- Connects a hydraulic wheel motor to the toothed ring that drives a rubber track.
- Datum: the large end of the motor's shaft taper, counted outward.
- Shaft: 35 mm at 0, 30 mm at 50 mm (1:10), then an M20 nut. Key 8 mm wide, 40 mm long, its top 20.2 mm from the axis.
- Toothed ring: 15 mm thick, inner face at 34.5 mm, bore 60.4 mm, six M10 bolts on a 92 mm circle.
- A dust cap is held through the ring by three M6 screws on an 80 mm circle, midway between bolts.
- The track's guide horns sweep past down to 69 mm radius.
- Torque: 350 N·m, 480 at peak, both ways.
- The ring wears and is changed in the field.
- Mud and water. 20 a year.

A tapered shaft needs a hub that can be pulled tight. This one is turned from C45 and runs from 2 to 52 mm, so it ends 2 mm beyond the taper. The nut therefore presses on the hub and never runs out of travel.

The flange is 130 mm across. Its 65 mm radius passes the guide horns with 4 mm to spare. It is 16.5 mm thick, which gives the M10 bolts one and a half diameters of thread. The 60 mm barrel centres the toothed ring, which comes off without disturbing the taper.

At 480 N·m the key carries about 30 kN at 16 mm radius. On some 158 mm² that is roughly 190 MPa, even if the taper's friction is ignored. The keyway is broached right through. Bolt holes and cap holes are tapped, and the working faces are masked when it is coated.

The model, in FreeCAD:

```python
"""Sprocket hub. z runs outward; the large end of the shaft's taper, the brief's datum, lies at z = 58."""

import math
import FreeCAD as App
import Part
from FreeCAD import Vector

TAPER_D, TAPER_Z, MOTOR_KEY, MOTOR_KEY_TOP = (35, 30), (58, 108), 8, 20.5  # 1:10 taper
HUB_Z, HUB_FLANGE_Z, HUB_D, HUB_FLANGE_D = (60, 110), (76, 92.5), 60, 130
SPROCKET_BOLT_R = 46
SPROCKET_BOLTS = 6
CAP_SCREW_R = 40
CAP_SCREWS = 3
Z = Vector(0, 0, 1)


def polar(r, degrees):
    return r * math.cos(math.radians(degrees)), r * math.sin(math.radians(degrees))


def ring_of(count, r, start=0):
    return [polar(r, start + k * 360 / count) for k in range(count)]


def holes(d, centres, span):
    return [Part.makeCylinder(d / 2, span[1] - span[0], Vector(x, y, span[0]), Z) for x, y in centres]


def turned(profile):
    """A profile of (radius, z) turned about z."""
    points = [Vector(r, 0, z) for r, z in profile]
    face = Part.Face(Part.makePolygon(points + points[:1]))
    return face.revolve(Vector(0, 0, 0), Z, 360)


SPROCKET_HOLES = ring_of(SPROCKET_BOLTS, SPROCKET_BOLT_R)
CAP_HOLES = ring_of(CAP_SCREWS, CAP_SCREW_R, 30)

slope = (TAPER_D[1] - TAPER_D[0]) / (TAPER_Z[1] - TAPER_Z[0])
bore = [(TAPER_D[0] + slope * (z - TAPER_Z[0])) / 2 for z in HUB_Z]
hub_r, flange_r, edge = HUB_D / 2, HUB_FLANGE_D / 2, 1

part = turned([
    (bore[0], HUB_Z[0]),
    (hub_r - edge, HUB_Z[0]),
    (hub_r, HUB_Z[0] + edge),
    (hub_r, HUB_FLANGE_Z[0]),
    (flange_r - edge, HUB_FLANGE_Z[0]),
    (flange_r, HUB_FLANGE_Z[0] + edge),
    (flange_r, HUB_FLANGE_Z[1] - edge),
    (flange_r - edge, HUB_FLANGE_Z[1]),
    (hub_r, HUB_FLANGE_Z[1]),
    (hub_r, HUB_Z[1] - edge),
    (hub_r - edge, HUB_Z[1]),
    (bore[1], HUB_Z[1]),
])
keyway = Part.makeBox(MOTOR_KEY_TOP, MOTOR_KEY, HUB_Z[1] - HUB_Z[0], Vector(0, -MOTOR_KEY / 2, HUB_Z[0]))
part = part.cut(keyway)
part = part.cut(holes(10, SPROCKET_HOLES, HUB_Z) + holes(6, CAP_HOLES, HUB_Z))

result = part
Part.show(result)
```
